In a 10 kV oil transformer, the high-voltage winding is shorter than the low-voltage winding inside it. This part fills the difference at each end, insulates the winding's end and carries its axial pressure.

Requirements, in millimetres from the coil's axis:

- Winding: radius 103 to 141. Space over its end: 20 high, up to a flat insulating ring.
- Inside: a paper barrier tube of 103 outer radius.
- Line lead: a 3 mm wire leaves the innermost layer at x = -61, runs outward along the winding's end to x = -79 and turns up there in a paper tube 8 thick. It lies at y = 85 on some coils and y = -85 on others.
- Clamping: four tie rods at 50 kN proof load press three coils, so 4 x 50 / 3 = 67 kN each. The force reaches the flat ring, 12 thick, through four blocks, 44 along x and 30 along y, centred at x = ±88, y = ±55.
- Mineral oil, -25 to about 80 °C.
- Six per transformer, 200 transformers a year. One design for both ends of every coil.

Full line voltage enters at the innermost layer, right under this part, so the 20 mm space is filled with solid insulation. Laminated pressboard soaks up oil and stays firm under pressure. Even if the collar took the whole clamping force, it would see 67,000 N / 28,000 mm² = 2.4 MPa on average. Of each block, about 670 mm² stands over the collar and the rest over the bore. If the ring between them spread nothing, the board under the blocks would see 67,000 N / 2,700 mm² = 25 MPa, which laminated pressboard still bears.

The ring is routed from 20 mm board. Its outer radius of 141 mm matches the winding, so the outermost layer is covered too. The bore radius is 104 mm, which leaves 1 mm round the barrier tube.

The line lead needs a way out of the bore. A 10 mm wide slot runs from the bore to x = -87, 4 mm past the lead's paper tube. It stops there because the lead turns upward; 18 mm of board remains outside it at the thinnest and the rim stays whole. There is a slot at both y = 85 and y = -85, so the same collar fits whichever side the lead takes.

The part in CadQuery (millimetres):

```python
"""End collar."""

import cadquery as cq

HV_R0 = 103
HV_R1 = 141
END_COLLAR_H = 20
PAPER_LEAD_D = 8
LINE_LEAD_Y = 85


def line_lead_slots(near, far):
    """The line lead takes one of the two."""
    width = PAPER_LEAD_D + 2
    return (
        cq.Workplane("XY")
        .pushPoints([(-(near + far) / 2, y) for y in (-LINE_LEAD_Y, LINE_LEAD_Y)])
        .slot2D(far - near + width, width)
        .extrude(END_COLLAR_H)
    )


result = (
    cq.Workplane("XY")
    .circle(HV_R1)
    .circle(HV_R0 + 1)
    .extrude(END_COLLAR_H)
    .cut(line_lead_slots(40, 82))
)
```
